A lock nut clamps the inner rings of two bearings on a screw shaft, but the nut is too wide to reach them. This piece passes the clamping force on. Measure from the rear face of the inner ring.

- Shaft: 8 mm, turning at 3,000 rpm. Its M8 x 1 thread starts 6 mm behind the datum.
- Inner ring: 12.5 mm outside.
- A fixed ring with a 12 mm bore surrounds the shaft, to 6.5 mm behind the datum; its housing ends at 7 mm. Its bore and this piece should form a gap seal.
- Lock nut: 17 mm across, with a ground face. It must clear the fixed parts.
- Thrust through the piece: 680 N in use and up to 3,500 N in a crash, besides the nut's preload.
- The nut must seat square, or the shaft bends.
- 600 a year.

Squareness decides how this sleeve is made. It is turned and parted from C45, and then both ends are ground parallel, so that the nut pulls straight. It is blackened against rust.

Length is 7.5 mm. That puts the nut 0.5 mm behind the housing and 1 mm behind the fixed ring, and 1.5 mm past the start of its thread, so it tightens on the sleeve before it runs out of thread.

The outside is 11.5 mm, which leaves 0.25 mm to the fixed ring: close enough for a gap seal, with no rubbing. The bore is 8.1 mm and slides over the shaft.

The smaller end face, inside its 0.3 mm chamfers, has 34 mm². Thrust adds 20 MPa there in use and 103 MPa in a crash, which this steel stands.

The part in build123d (millimetres):

```python
"""Shaft spacer. z = 0 is the lock nut's end; the top, z = 7.5, bears on the inner ring."""

from build123d import *

EDGE = 0.3
SEAT_PLAY = 0.1
JOURNAL_D = 8
SPACER_D, SPACER_L = 11.5, 7.5


def half_section(points):
    """The half section of a round piece, from (diameter, z) corners."""
    with BuildSketch(Plane.XZ) as section:
        with BuildLine():
            Polyline([(d / 2, z) for d, z in points], close=True)
        make_face()
    return section.sketch


def sleeve_section(outside, bore, length):
    """A ring that is parted from the bar: its bore has a lead-in at the top only."""
    e = EDGE
    return half_section([(bore, 0), (outside - 2 * e, 0), (outside, e), (outside, length - e),
                         (outside - 2 * e, length), (bore + 2 * e, length), (bore, length - e)])


with BuildPart() as spacer:
    revolve(sleeve_section(SPACER_D, JOURNAL_D + SEAT_PLAY, SPACER_L), Axis.Z)

result = spacer.part
```
